At the back of a hired-out robot's base, one plate closes the cable opening and carries everything that plugs in. The opening is 148 wide, from 44 to 212 above the floor. Round it are six M5 threads, 83 either side of the centreline at heights 38, 128 and 218, on a face 192 wide between heights 20 and 236.

The plate carries two bulkhead connectors, each needing a 35 × 112 opening, M4 screws at ±16 and ±65 from its centre, and a hood 57 wide over its levers. It also carries a battery holder with a 32 mm body, a screw cap 38 across and two M4 screws 50 apart, a 44 × 72 circuit board on four press-in standoffs at 34 × 62, a cable comb on two spacer bolts 45 apart, and an earth screw. Someone will pull a plug by its cable, with 500 N. We need 300 a year.

A flat plate with many openings is laser work, in 4.76 mm S235. That thickness gives an M4 thread nearly seven turns, so the connectors, battery holder, comb and earth need no nuts; these threads are drilled and tapped after cutting.

The plate is 188 × 208. The connectors stand upright, 64 apart, which leaves 7 mm between hoods for working the levers. The 29 mm web between their cut-outs takes the comb's bolts. Battery and board share the remaining side, one above the other. The battery's cap and the next connector's hood need 47.5 mm between centres. With the battery 55 from the centreline they would have 47, and overlap by 0.5 mm. It therefore sits at 56.5, which leaves 1 mm between cap and hood, and 1.5 mm between the battery's body and the side of the base's opening.

When a plug is pulled, half the 500 N goes to the strip above the cut-outs, which is 48 high and spans 166 between screws. The moment is 250 × 166 / 4 = 10.4 N m, and the stress 57 MPa, well within S235. Powder coating keeps rust off. It also insulates and narrows holes, so the threads and the four standoff holes are plugged for coating, and a 14 mm circle round the earth screw is masked on the back, where the earth terminal must meet bare steel.

The model, in CadQuery:

```python
"""Connector plate, lying on its back face: x runs across from the base's centreline, y is the height above the floor, z points out of the base."""

import cadquery as cq

CLEARANCE = {5: 5.5}
PANEL = 4.76


def shifted(spots, centre):
    return [(centre[0] + a, centre[1] + b) for a, b in spots]


WINDOW_TAPS = [(y, z) for y in (-83, 83) for z in (38, 128, 218)]

CONNECTOR_PLATE, PLATE_AT = (188, 208), (0, 128)
CONNECTORS = [(56, 128), (-8, 128)]  # power, signals: size 24 B bulkhead housings, whose hoods are 57 wide over their levers
CONNECTOR_CUT_OUT, CONNECTOR_SCREWS = (35, 112), [(i * 16, j * 65) for i in (-1, 1) for j in (-1, 1)]
BOARD_AT = (-50, 166)
BOARD_HOLES = [(i * 17, j * 31) for i in (-1, 1) for j in (-1, 1)]
BATTERY_AT, BATTERY_CASE, BATTERY_SCREWS, EARTH_AT = (-56.5, 78), 32, [(0, -25), (0, 25)], (-22, 51)  # the battery's cap, 38 across, clears the next hood by 1
PINS = [84 + 11 * k for k in range(6)]  # where the cables leave each connector
COMB_POSTS = [((CONNECTORS[0][0] + CONNECTORS[1][0]) / 2, z) for z in (PINS[0] + 5, PINS[-1] - 5)]
CONNECTOR_OPENINGS = (
    cq.Workplane("XY")
    .pushPoints(CONNECTORS)
    .rect(*CONNECTOR_CUT_OUT)
    .extrude(PANEL)
    .edges("|Z")
    .fillet(2)
)
CONNECTOR_TAPS = [at for centre in CONNECTORS for at in shifted(CONNECTOR_SCREWS, centre)]
OTHER_TAPS = [*shifted(BATTERY_SCREWS, BATTERY_AT), EARTH_AT, *COMB_POSTS]
POST_HOLES = shifted(BOARD_HOLES, BOARD_AT)

result = (
    cq.Workplane("XY")
    .center(*PLATE_AT)
    .rect(*CONNECTOR_PLATE)
    .extrude(PANEL)
    .edges("|Z")
    .fillet(6)
    .cut(CONNECTOR_OPENINGS)
    .faces(">Z")
    .workplane(origin=(0, 0, PANEL))
    .pushPoints(WINDOW_TAPS)
    .hole(CLEARANCE[5])
    .pushPoints([BATTERY_AT])
    .hole(BATTERY_CASE + 1)
    .pushPoints(CONNECTOR_TAPS + OTHER_TAPS)
    .hole(4)
    .pushPoints(POST_HOLES)
    .hole(4.2)
)
```
